Two linear actuators raise the robot's arm, and both swing on one cross pin inside the hull. That pin is your part. The hull's side walls are 5 mm aluminium, 280 mm apart over their outer faces, with 20.3 mm holes. The actuators have 20 mm bores and sit 76 mm either side of the middle; spacers keep them there. Each pushes with up to 2.2 kN, both the same way, and rocks slowly on the pin. At each end a 31 mm cap, 4 mm thick, with an M8 × 20 screw must keep the pin in and cover the hole. The pin is pushed in from one side through walls and actuators. The hull is closed but can be damp. 25 a year.

Bending decides this pin. Each wall carries 2.2 kN at its middle, 137.5 mm from the centre, and the actuator stands 61.5 mm further in. The moment is 2,200 × 0.0615 = 135 N m, constant between the actuators. A solid 20 mm round has a section of about 780 mm³, so the stress is 174 MPa. 42CrMo4 takes that with a wide margin, and zinc plating deals with the damp.

I turn it to 19.95 mm, which slides through both 20 mm bores without rattling. One diameter throughout lets it go in from either side, and 1 mm chamfers lead it through the spacers.

The length is 280 mm, flush with the walls' outer faces, so each cap closes against pin and wall together. Both ends have an M8 thread 18 mm deep; the screw enters 16 mm after the cap. No groove or cross hole weakens the middle, where the moment is highest.

CAD program (CadQuery, mm):

```python
"""Anchor pin. z runs along it from one end; the hull's middle is at z = 140."""

import cadquery as cq

PITCH = {3: 0.5, 4: 0.7, 5: 0.8, 6: 1, 8: 1.25, 10: 1.5}
RUNNING = 0.05
HULL_Y = 140
PIVOT_D = 20


def tapped(d, depth):
    """A blind thread down from the origin, with the core hole three pitches deeper."""
    core, floor = (d - PITCH[d]) / 2, depth + 3 * PITCH[d]
    return (
        cq.Workplane("XZ")
        .polyline([(0, 0), (d / 2, 0), (d / 2, -depth), (core, -depth), (core, -floor), (0, -floor - 0.6 * core)])
        .close()
        .revolve(360, (0, 0, 0), (0, 1, 0))
    )


length = 2 * HULL_Y

r = (PIVOT_D - RUNNING) / 2
thread = tapped(8, 18)
pin = (
    cq.Workplane("XY")
    .circle(r)
    .extrude(length)
    .edges("%CIRCLE")
    .chamfer(1)
    .cut(thread.rotate((0, 0, 0), (1, 0, 0), 180))
    .cut(thread.translate((0, 0, length)))
)

result = pin
```
